Where a motor's power lead leaves the housing, this part covers the opening, holds the cable gland and keeps the joint tight to IP67. From the middle of its flat seat, the opening for the inner plug is a 17 x 5 mm slot 7.9 mm to the rear, and an earth screw with its ring terminal sits 8.5 mm forward and 10.5 mm to one side. Two blind M3 threads lie 21 mm to either side, each in a spot face 5.7 mm wide and 0.7 mm deep. The gasket is 2 mm thick and should end at 1.5 mm. The gland is M12 x 1.5 with 8 mm of thread, and can pass on 100 N and 0.35 N m from the lead. Inside, the earth core needs a loop of 6.5 mm radius. The housing ends 16 mm to the rear; 20,000 a year.

Slot, earth terminal and loop set the room: 27 x 31 mm inside and 12 mm high. The 30 mm length stays 1 mm short of the housing's end.

At this volume pressure die casting in A380 gives 1.5 mm walls with 1.5 degrees of draft, and only holes and thread are machined.

The gland needs 8 mm of thread, far more than the wall, so a 17 mm turret stands on the roof. It leaves 2.5 mm round the M12 thread at its foot. It sits 4.5 mm toward the rear, nearer the plug's slot.

Two ears, 4 mm thick, take the M3 screws outside the gasket's closed frame, so the screws need no seal. Under each ear a foot 2.2 mm long drops 0.7 mm into the spot face. It places the box over its threads and stops the gasket at 1.5 mm, a squeeze of 25%, as long as the screws are tightened to no more than 0.8 N m. That puts about 1.3 kN on the 12.3 mm2 of each foot's end, or 110 MPa; A380 yields at about 160 MPa, which the screw reaches near 1.2 N m.

The model, in FreeCAD:

```python
"""Outlet box."""

import math
import FreeCAD as App
import Part
from FreeCAD import Vector

LEAD_IN = 0.5
M25, M3, M4, M10, M12 = 2.5, 3, 4, 10, 12
CLEAR = {M25: 2.9, M3: 3.4, M4: 4.5}
BULGE_DRAFT = 5
GLANDS = {M10: (7, 13, 14.5, 18), M12: (8, 15, 16.7, 22)}  # EN 62444: thread's length, across flats, dome nut, height
OUTLET_R, OUTLET_WALL, OUTLET_BLEND, OUTLET_DRAFT = 3, 1.5, 0.8, 1.5
EAR_W, EAR_T, EAR_REACH, FOOT_D = 12, 4, 4, 5.6  # the feet under the ears stop the gasket's squeeze
FOOT_SINK = 0.7
GASKET_FITTED = 1.5
FOOT_L = GASKET_FITTED + FOOT_SINK
BOX_L = 30
BOX_W = 34
BOX_ROOF = 12
BOX_TURRET_D, BOX_TURRET_AT = 17, 4.5
BOX_SCREWS = [(0, side * (BOX_W / 2 + EAR_REACH)) for side in (1, -1)]


def lean(length, draft):
    return length * math.tan(math.radians(draft))


def rounded_rectangle(length, width, radius, z):
    x, y = length / 2 - radius, width / 2 - radius
    corners = [(x, y, 0), (-x, y, 90), (-x, -y, 180), (x, -y, 270)]
    arcs = [Part.makeCircle(radius, Vector(cx, cy, z), Vector(0, 0, 1), start, start + 90) for cx, cy, start in corners]
    edges = []
    for arc, following in zip(arcs, arcs[1:] + arcs[:1]):
        edges.append(arc)
        edges.append(Part.makeLine(arc.valueAt(arc.LastParameter), following.valueAt(following.FirstParameter)))
    return Part.Wire(edges)


def drafted_block(length, width, radius, height):
    inset = lean(height, OUTLET_DRAFT)
    bottom = rounded_rectangle(length, width, radius, 0)
    top = rounded_rectangle(length - 2 * inset, width - 2 * inset, radius - inset, height)
    return Part.makeLoft([bottom, top], True, True)


def edges_at(shape, z):
    return [edge for edge in shape.Edges if abs(edge.CenterOfMass.z - z) < 0.01]


BOX_SIZES = (BOX_L, BOX_W, BOX_ROOF, BOX_SCREWS, BOX_TURRET_AT, BOX_TURRET_D, M12)


def outlet_casting(length, width, roof, screws, turret_at, turret_d, thread):
    """Its origin is the middle of the rim that presses the gasket."""
    top = roof + GLANDS[thread][0]
    outside = roof + OUTLET_WALL
    casting = drafted_block(length, width, OUTLET_R, outside)
    casting = casting.makeFillet(OUTLET_BLEND, edges_at(casting, outside))

    ears = drafted_block(EAR_W, width + 4 * EAR_REACH, EAR_REACH - LEAD_IN, EAR_T)
    casting = casting.fuse(ears).removeSplitter()
    ear_roots = [
        edge for edge in edges_at(casting, EAR_T)
        if abs(edge.CenterOfMass.y) < width / 2 and abs(edge.CenterOfMass.x) < EAR_W / 2 - LEAD_IN
    ]
    casting = casting.makeFillet(OUTLET_BLEND, ear_roots)

    turret_r = turret_d / 2
    turret = Part.makeCone(turret_r, turret_r - lean(top - roof, OUTLET_DRAFT), top - roof, Vector(turret_at, 0, roof))
    casting = casting.fuse(turret).removeSplitter()
    roots = [
        edge for edge in edges_at(casting, outside)
        if isinstance(edge.Curve, Part.Circle) and edge.Curve.Radius > OUTLET_R
    ]
    casting = casting.makeFillet(LEAD_IN, roots)

    cavity = drafted_block(length - 2 * OUTLET_WALL, width - 2 * OUTLET_WALL, OUTLET_R - OUTLET_WALL, roof)
    cavity = cavity.makeFillet(OUTLET_BLEND, edges_at(cavity, roof))
    casting = casting.cut(cavity)

    feet = [
        Part.makeCone(FOOT_D / 2, FOOT_D / 2 - lean(FOOT_L, BULGE_DRAFT), FOOT_L, Vector(x, y, 0), Vector(0, 0, -1))
        for x, y in screws
    ]
    return casting.multiFuse(feet).removeSplitter()


sizes = BOX_SIZES

casting = outlet_casting(*sizes)
_, _, roof, screws, turret_at, _, thread = sizes
shell = casting.cut(Part.makeCylinder(thread / 2, GLANDS[thread][0], Vector(turret_at, 0, roof)))
for x, y in screws:
    shell = shell.cut(Part.makeCylinder(CLEAR[M3] / 2, FOOT_L + EAR_T + 2, Vector(x, y, -FOOT_L - 1)))

result = shell
Part.show(result)
```
